At the front of our blower wheel the free ends of 36 blades need tying together, round an open eye for the incoming air. Please design that piece; 600 a year.

Dimensions from the shaft's axis:
- The blades reach from radius 86.6 to 104.3 mm. Each ends in a steel tab, 5 × 0.91 mm and 1.21 mm long, centred at radius 90 mm. Its outer end is set back 25° from radial, against the rotation.
- A fixed inlet throat, 164 mm outside diameter, reaches through the eye and 2 mm beyond. It must never touch.

At 2800 rpm each blade pulls outward on this end with 44 N: 10.7 g at 96 mm radius, half of it carried here. The air is damp, up to 85% humidity, and only coarsely filtered.

A flat ring does this, 210 mm outside and 170 mm inside, laser cut from 1.21 mm DC01.

The eye leaves 3 mm all round the fixed throat. That allows for errors of assembly, yet the gap through which air can leak back stays narrow. The inner edge lies 1.6 mm inside the blades and the outer edge just beyond them, so every blade end is covered.

The sheet is as thick as the tabs are long. They finish flush in their 5.2 × 1.21 mm slots and are fused from the front.

The ring also works as a hoop. The blades put 36 × 44 / 2π = 252 N into it. Beside a slot at least 14.8 × 1.21 = 17.9 mm² remains, which gives 14 MPa. Its own rotation adds 7850 × 27.9² = 6 MPa, or 8 MPa beside a slot, so the mild steel is lightly loaded. The welded wheel is zinc plated against damp.

The part in build123d (millimetres):

```python
"""Wheel ring."""

from functools import cache
from build123d import *

THIN = 0.91
SKIN = 1.21
WHEEL_D = 210
WHEEL_EYE = 170
BLADES = 36
BLADE_SET = 25
TAB_R = 90
TAB_W = 5
CUT = Mode.SUBTRACT


def span(size, middle=0):
    return middle - size / 2, middle + size / 2


def block(x, y, z, mode=Mode.ADD):
    with Locations((sum(x) / 2, sum(y) / 2, sum(z) / 2)):
        Box(abs(x[1] - x[0]), abs(y[1] - y[0]), abs(z[1] - z[0]), mode=mode)


def bosses(axis, points, d, ends, mode=Mode.ADD):
    """Cylinders along an axis; the points give the two other coordinates in the order x, y, z."""
    k = "XYZ".index(axis)
    with Locations(*[(*p[:k], sum(ends) / 2, *p[k:]) for p in points]):
        Cylinder(d / 2, abs(ends[1] - ends[0]), rotation=[(0, 90, 0), (90, 0, 0), (0, 0, 0)][k], mode=mode)


def holes(axis, points, d, ends):
    bosses(axis, points, d, ends, CUT)


CENTRE = [(0, 0)]
BLADE_SEATS = [Rot(0, 360 * k / BLADES, 0) * Pos(X=TAB_R) * Rot(0, BLADE_SET, 0) for k in range(BLADES)]


def blade_slots(y):
    with Locations(*BLADE_SEATS):
        block(span(TAB_W + 0.2), y, span(THIN + 0.3), CUT)


@cache
def make_wheel_ring():
    with BuildPart() as ring:
        bosses("Y", CENTRE, WHEEL_D, (-SKIN, 0))
        holes("Y", CENTRE, WHEEL_EYE, (-SKIN, 0))
        blade_slots((-SKIN, 0))
    return ring.part


result = make_wheel_ring()
```
